Motors leave the works with a ground shaft end and a fitted key that must arrive without knocks or rust spots from handling. We need a guard that one person pushes on and pulls off by hand, 3,000 a year.

From the shaft's end face:
- The shaft is 35 mm across and 80 mm long, up to a 38 mm shoulder.
- A key 10 mm wide lies from 5 to 75 mm along it. Its top is 20.5 mm from the shaft's axis.
- There is an M8 thread in the middle of the end face, which should stay reachable.
- The motor's front hub begins 82 mm from the end.

The guard must stay on in a carton during transport. It carries no other load and is thrown away or reused afterwards.

Soft LDPE stretches over the steel without marking it, and injection moulding makes the cup in one shot with a 1 mm wall.

The grip comes from the bore. At the closed end it is 34.4 mm, 0.6 under the shaft. A draft of 0.6° opens it toward the mouth, so it is tight only over the last 28 mm or so. The sleeve slides on freely at first and holds at the end, and the same draft lets the moulding leave its core.

A channel along one side makes room for the key. It runs the full length, because the key has to travel through it from the mouth.

The sleeve is 79 mm long and stops 2 mm short of the shoulder. Its last 6 mm flare to 46.5 mm, which gives the fingers an edge to pull. A 9.5 mm hole in the end leaves the M8 thread reachable.

The model, in CadQuery:

```python
"""Shaft sleeve."""

import math
import cadquery as cq

SHAFT_D = 35
KEY_W = 10
KEY_H = 8
KEYWAY_DEEP = 5
SLEEVE_WALL, SLEEVE_L, SLEEVE_FLARE_D, SLEEVE_FLARE_L, SLEEVE_HOLE, SLEEVE_DRAFT = 1, 79, 46.5, 6, 9.5, 0.6
SLEEVE_GRIP = 0.6  # by which the shaft stretches its closed end


def lean(depth, degrees):
    return depth * math.tan(math.radians(degrees))


def key_outline(z, half_width, top, radius):
    """The key's outline at height z, with its two outer corners rounded."""
    return (
        cq.Workplane("XY", origin=(0, 0, z))
        .moveTo(half_width, 10)
        .lineTo(half_width, top - radius)
        .tangentArcPoint((-radius, radius))
        .lineTo(-half_width + radius, top)
        .tangentArcPoint((-radius, -radius))
        .lineTo(-half_width, 10)
        .close()
        .val()
    )


def sleeve_body(wall):
    """The sleeve's outside, or with wall = 0 the room for shaft and key; the shaft's end lies on z = 0."""
    length = SLEEVE_L - SLEEVE_WALL
    neck, r, flare = length - SLEEVE_FLARE_L, (SHAFT_D - SLEEVE_GRIP) / 2 + wall, SLEEVE_FLARE_D / 2 - SLEEVE_WALL + wall
    key_top = SHAFT_D / 2 + KEY_H - KEYWAY_DEEP
    body = (
        cq.Workplane("XZ")
        .polyline([
            (0, -wall),
            (r, -wall),
            (r + lean(neck, SLEEVE_DRAFT), neck - 0.3 * wall),
            (flare, length - 0.8 - 0.3 * wall),
            (flare + 0.02, length),
            (0, length),
        ])
        .close()
        .revolve(360, (0, 0), (0, 1))
        .faces("<Z").edges().fillet(0.3 + wall)
    )
    key = cq.Solid.makeLoft(
        [key_outline(z, KEY_W / 2 + wall + grow, key_top + 1.3 * wall + grow, 0.4 + 0.8 * wall)
         for z, grow in ((-wall, 0), (length - 0.9, lean(length, SLEEVE_DRAFT)))],
        True,
    )
    return body.union(cq.Workplane(obj=key))


outside, inside = sleeve_body(SLEEVE_WALL), sleeve_body(0)
hole = cq.Workplane("XY").circle(SLEEVE_HOLE / 2).extrude(-2 * SLEEVE_WALL)

result = outside.cut(inside).cut(hole)
```
